- Clamps the outer ring of a thrust bearing in its housing.
- Datum: the bearing's axis, and the outer ring's exposed face.
- Outer ring: 14 mm outside diameter, standing 0.1 mm proud of the housing. A clamping edge down to 11.5 mm diameter is safe; the rest turns.
- Housing: M2.5 threads 10.2 mm either side of the axis.
- Pinion: a 10 mm hub reaches to within 0.5 mm of the ring's face. Its teeth, 20.8 mm across, turn 2.5 mm in front of that face.
- Room: 14.25 mm each way along the line of the screws; 8.5 mm from the axis at right angles to it, where a case wall stands.
- Load: 140 N pushing the bearing out, reversing.
- Make fifteen a year.

With the teeth turning 2.5 mm in front of the ring, a 2 mm plate leaves 0.5 mm. The screws sit right behind the teeth, so their heads are countersunk flush.

The outline is a disc of 16.4 mm with two ears, 28 mm overall, and clears the walls by 0.25 mm or more. The 11.5 mm bore overlaps the outer ring by 1.25 mm and leaves 0.75 mm round the pinion's hub.

The thin ring beside the bore is the weakest section: two strips of 2.45 × 2 mm. Half the thrust on each screw gives 70 × (10.2 − 4.1) = 430 N mm there, or 430 / 3.27 = 131 MPa on top of the clamping. That calls for 7075-T6 and not soft sheet. The screws are tightened until the ring is held, not until the 0.1 mm gap closes, which would bend the plate hard.

It is cut flat by laser, then drilled and countersunk.

CAD program (build123d, mm):

```python
"""Bearing retainer. z is the bearing's axis; z = 0 is the countersunk face, toward the pinion, and the face at z = 2 lies on the outer ring."""

from collections import namedtuple
from math import cos, radians, sin
from build123d import *

PITCH_OF = {2: 0.4, 2.5: 0.45, 3: 0.5, 4: 0.7, 8: 2}
CLEAR = {2: 2.2, 2.5: 2.7, 3: 3.4}
SINK = {2.5: 5.6, 3: 6.8}  # countersinks for ISO 10642
Holes = namedtuple("Holes", "spots along d depth kind head", defaults=["clear", None])  # kind: clear, reamed, seat (reamed, blind), tapped or blind (tapped); head: (diameter, depth), depth 0 for a countersink
UP = (0, 0, 1)


def ring(diameter, angles, z):
    return [(diameter / 2 * cos(radians(a)), diameter / 2 * sin(radians(a)), z) for a in angles]


def drilled_depth(holes):
    return holes.depth + 4 * PITCH_OF[holes.d] if holes.kind == "blind" else holes.depth


THRUST_LIP = 11.5  # bore of the shoulder behind the outer ring, and of the retainer
RETAINER_D, RETAINER_T, RETAINER_SPAN, RETAINER_EAR = 16.4, 2, 20.4, 7.6
RETAINER_HOLES = Holes(ring(RETAINER_SPAN, (90, 270), 0), UP, CLEAR[2.5], RETAINER_T, "clear", (SINK[2.5], 0))


def drill(*patterns):
    """Cuts hole patterns into the part that is being built."""
    cut = dict(align=(Align.CENTER, Align.CENTER, Align.MAX), mode=Mode.SUBTRACT)
    for holes in patterns:
        with Locations(*[Plane(spot, z_dir=-Vector(holes.along)) for spot in holes.spots]):
            Cylinder(holes.d / 2, holes.depth, **cut)
            if holes.kind == "blind":
                Cylinder((holes.d - PITCH_OF[holes.d]) / 2, drilled_depth(holes), **cut)
            if holes.head and holes.head[1]:
                Cylinder(holes.head[0] / 2, holes.head[1], **cut)
            elif holes.head:
                Cone(holes.d / 2, holes.head[0] / 2, (holes.head[0] - holes.d) / 2, **cut)


with BuildPart() as retainer:
    with BuildSketch():
        Circle(RETAINER_D / 2)
        SlotCenterToCenter(RETAINER_SPAN, RETAINER_EAR, rotation=90)
        Circle(THRUST_LIP / 2, mode=Mode.SUBTRACT)
    extrude(amount=RETAINER_T)
    drill(RETAINER_HOLES)

result = retainer.part
```
